- Wires for two wrist motors run through a turning tube in a robot's elbow. This piece encloses them behind the gearbox and gives them length to twist in.
- Datum: the gearbox cover's outer face, on the tube's axis. Three M4 threads, 7 mm deep, lie there on a 50 mm circle.
- The tube, 25 mm outside, turns ±180° and projects 9 mm with its bush.
- The bundle is about 10 mm thick. It is tied to the turning forearm 185 mm in front of the datum.
- At the rear the wires are held by an M16 × 1.5 cable gland, 8 mm of thread, which grips 18 mm behind its seat.
- The wires stand 720° of twist a metre.
- A motor stands 45 mm to one side.
- Spatter and dust; 120 a year.

Half a turn at 720° a metre needs at least 250 mm of free wire. The tie in front and the gland's grip give 203 mm, so the cap must add at least 47. I make it 140 mm long. The free length is then 343 mm and the twist about 525° a metre, which favours long life.

It is turned from 6061 bar and anodised. The 60 mm flange takes the three M4 screws and stays 15 mm clear of the motor. From the front face the bore is 30 mm wide for 14 mm, so the turning tube and its bush run free. From there it narrows to 14.5 mm. That guides the bundle with room to turn, and is also the core size for the M16 × 1.5 thread at the end.

The long part is 26 mm outside, which leaves 5 mm of wall round the gland's thread.

The part in CadQuery (millimetres):

```python
"""Cable cap."""

import cadquery as cq

CLEAR = {3: 3.4, 4: 4.5, 5: 5.5, 6: 6.6, 8: 9, 10: 11, 12: 13.5, 16: 18}
CABLE_CAP_L = 140
CABLE_CAP_FLANGE = (60, 6)
CABLE_CAP_BOLTS = (3, 50, 4, 60)
CABLE_GLAND_M = 16
CABLE_GLAND_PITCH = 1.5
CABLE_GLAND_IN = 8

lead = 0.8  # lead-in chamfer
flange_r, flange_t = CABLE_CAP_FLANGE[0] / 2, CABLE_CAP_FLANGE[1]
hub_r, hub_top = 38 / 2, flange_t + 14
neck_r = 26 / 2
socket_r, socket_depth = 30 / 2, 14
bore_r = (CABLE_GLAND_M - CABLE_GLAND_PITCH) / 2
count, circle, screw, first = CABLE_CAP_BOLTS

# The (r, z) corners, up the outside and back down the bore
outside = [
    (flange_r - lead, 0),
    (flange_r, lead),
    (flange_r, flange_t - lead),
    (flange_r - lead, flange_t),
    (hub_r, flange_t),
    (hub_r, hub_top - lead),
    (hub_r - lead, hub_top),
    (neck_r, hub_top),
    (neck_r, CABLE_CAP_L - lead),
    (neck_r - lead, CABLE_CAP_L),
]
inside = [
    (bore_r + lead, CABLE_CAP_L),
    (bore_r, CABLE_CAP_L - lead),
    (bore_r, socket_depth + lead),
    (bore_r + lead, socket_depth),
    (socket_r, socket_depth),
    (socket_r, lead),
    (socket_r + lead, 0),
]

piece = (
    cq.Workplane("XZ")
    .polyline(outside + inside)
    .close()
    .revolve(360, (0, 0), (0, 1))
)

# screws
piece = (
    piece.copyWorkplane(cq.Workplane("XY"))
    .polarArray(circle / 2, first, 360, count)
    .circle(CLEAR[screw] / 2)
    .cutBlind(flange_t)
)

# gland
piece = (
    piece.copyWorkplane(cq.Workplane("XY", origin=(0, 0, CABLE_CAP_L)))
    .circle(CABLE_GLAND_M / 2)
    .cutBlind(-(CABLE_GLAND_IN + 2))
)

result = piece
```
